Under each of a launcher's eight magazine tubes, a ring must hold a stack of nested shuttlecocks and let one through when it is pulled down; that makes 6,400 rings a year. The top face of the carrying plate is the datum. The plate is 3 mm thick with a 74 mm outlet, and the tube, 80 mm outside and 78 mm inside, stands over it without clamping the ring firmly. The full stack weighs 1.1 N, and one skirt should pass at about 6 N without bringing the next one along. A shuttle has a 25 mm cork, then feathers that widen from 21 to 66 mm over 63 mm. The lowest cork's tip must hang 75 mm below the datum. As the tubes turn, their inner edges cross the corners of covers whose top lies 17 mm below the datum, so the resting ring may reach no more than 15 mm below it; the hanging shuttles pass outside these corners.

The stack can hang by its lowest skirt. A throat of 48 mm meets the feathers 63 mm above the cork's tip, so the throat must lie 12 mm below the plate's top face. That fixes the ring's depth.

A 66 mm skirt has to pass a 48 mm throat, so the ring is a funnel cut into twelve petals by 1 mm slits, about 1.2 mm thick at the root and 1.5 mm near the tip. They fold down for a pulled skirt and spring back under the next one. In TPU of 85 Shore A I expect about 6 N, to be tested with worn and new feathers.

The tube only rests on the 1.5 mm flange, so the petals' pull could twist it. A sleeve 73.8 mm across and 9 mm deep fits the outlet and keeps it flat.

At this volume it is injection moulded. The core forms the throat and slits, and the sleeve has 0.5° of draft.

CAD program (build123d, mm):

```python
"""Throat ring. Twelve soft petals, 85 Shore A, hold a full stack of 1.1 N and fold aside for one skirt at about 6 N."""

import math
from build123d import *

PLAY = 0.1
TUBE_D = 80
OUTLET_D = 74
THROAT_D = 48
RING_T, RING_DROP, RING_SLITS, RING_SLIT_W, RING_ROOT = 1.5, 12, 12, 1, 34.5
RING_SLEEVE, RING_DRAFT = 9, 0.5  # a sleeve through the plate's outlet keeps the flange from twisting when the tube has end play


def outline(*corners):
    """A face through the corners, each rounded by its third number."""
    with BuildSketch(mode=Mode.PRIVATE) as sketch:
        Polygon(*[c[:2] for c in corners], align=None)
        for corner in corners:
            if len(corner) > 2:
                fillet(sketch.vertices().sort_by_distance((*corner[:2], 0))[0], corner[2])
    return sketch.sketch


def turned(profile, mode=Mode.ADD):
    """A body of revolution about z, from (radius, z) corners."""
    revolve(Plane.XZ * outline(*profile), Axis.Z, mode=mode)


THROAT_INSIDE = [(THROAT_D / 2, -RING_DROP), (THROAT_D / 2 + 0.1, 1 - RING_DROP), (OUTLET_D / 2 - 1.7, RING_T)]
THROAT_OUTSIDE = [(OUTLET_D / 2 - 1.4, 0), (THROAT_D / 2 + 1.2, -RING_DROP)]

outer, inner, lean = OUTLET_D / 2 - PLAY, THROAT_OUTSIDE[0][0], RING_SLEEVE * math.tan(math.radians(RING_DRAFT))
sleeve = [(outer, 0), (outer - lean, -RING_SLEEVE), (inner + lean, -RING_SLEEVE), (inner, 0, 0.5)]
with BuildPart() as ring:
    turned([*THROAT_INSIDE, (TUBE_D / 2, RING_T), (TUBE_D / 2, 0), *sleeve, THROAT_OUTSIDE[1]])
    with BuildSketch():
        with PolarLocations(THROAT_D / 2, RING_SLITS):
            SlotOverall(2 * RING_ROOT - THROAT_D, RING_SLIT_W)
    extrude(amount=RING_DROP, both=True, mode=Mode.SUBTRACT)

result = ring.part
```
